- Caps each end of a meter's moving coil; 60,000 a year, both ends alike.
- Datum: the winding's outer face on the turning axis. The coil is 3.0 mm wide there and 0.8 mm deep.
- It holds a brass anchor, a 4 x 2.2 x 0.2 mm plate with a 1.2 mm wide tail on one side and a foot as wide on the other; they reach 4.2 and 3.0 mm from the axis. A 0.7 mm tab rises from it on the axis, with a suspension ribbon that pulls outward with 0.65 N. The ribbon's end is soldered under the foot.
- A fixed nose, 2.6 mm across, ends 1.6 mm above the datum. In a knock the coil must meet it within 0.3 mm, in any direction.
- At one end a pointer hub sits 1.7 mm above the datum; its square hole is 4.8 mm with 1 mm corners.
- Wires are soldered to the tail.
- As light as it can be.

This small block has four neighbours, so each face gets one job. Two cheeks, 3.1 mm apart and 0.8 mm deep, straddle the coil for cementing.

Under the deck is a pocket 0.5 mm deep for the anchor, with a channel right through the block for its tail and foot. The ribbon pulls the plate against the pocket's roof, so the cement is never peeled. A 1.6 mm hole lets tab and ribbon through.

Above, a round cup 3.1 mm across surrounds the nose with 0.25 mm at the side and 0.3 mm at the end. It turns freely and catches the coil in a knock. The outside of the cup is a 4.7 mm square with 1 mm corners, which keys the pointer.

Cheeks, roof and the cup's thinnest wall are all 0.8 mm, which moulds evenly. Glass-filled PBT insulates and stands the soldering at the tail.

The part in CadQuery (millimetres):

```python
"""Insulator."""

import cadquery as cq

CEMENT = 0.05  # play on the radius of a cemented seat
ON_BASE = (True, True, False)
FORMER_WALL = 0.2
COIL_W, COIL_T = 2.6, 0.6  # the winding's width and depth
FORMER_W = COIL_W + 2 * FORMER_WALL
PAD_L, PAD_WALL, PAD_R, CHEEK_H = 5.7, 0.8, 1, COIL_T + FORMER_WALL
PAD_W = FORMER_W + 2 * (CEMENT + PAD_WALL)
POCKET_H, PAD_HOLE, DECK_H, PAD_H = 0.5, 1.6, 1.7, 2.4
NOSE_D = 2.6
SIDE_GAP = 0.25
CUP_H = POCKET_H + PAD_WALL
ANCHOR_L = 4
ANCHOR_W = 2.2
TAIL_W = 1.2

pad = (
    cq.Workplane("XY", origin=(0, 0, -CHEEK_H))
    .box(PAD_L, PAD_W, CHEEK_H + DECK_H, centered=ON_BASE)
    .cut(
        cq.Workplane("XY", origin=(0, 0, -CHEEK_H))
        .box(PAD_L, PAD_W - 2 * PAD_WALL, CHEEK_H, centered=ON_BASE)
    )
)

# The square round the cup keys the pointer
cup = (
    cq.Workplane("XY")
    .box(PAD_W, PAD_W, PAD_H, centered=ON_BASE)
    .edges("|Z")
    .fillet(PAD_R)
)
pad = (
    pad.union(cup)
    .faces(">Z")
    .workplane(origin=(0, 0, PAD_H))
    .cboreHole(PAD_HOLE, NOSE_D + 2 * SIDE_GAP, PAD_H - CUP_H)
)

# The band pulls the anchor against the roof of this pocket
pocket = (
    cq.Workplane("XY")
    .box(ANCHOR_L + 2 * CEMENT, ANCHOR_W + 2 * CEMENT, POCKET_H, centered=ON_BASE)
    .union(cq.Workplane("XY").box(PAD_L, TAIL_W + 0.2, POCKET_H, centered=ON_BASE))
)

result = pad.cut(pocket)
```
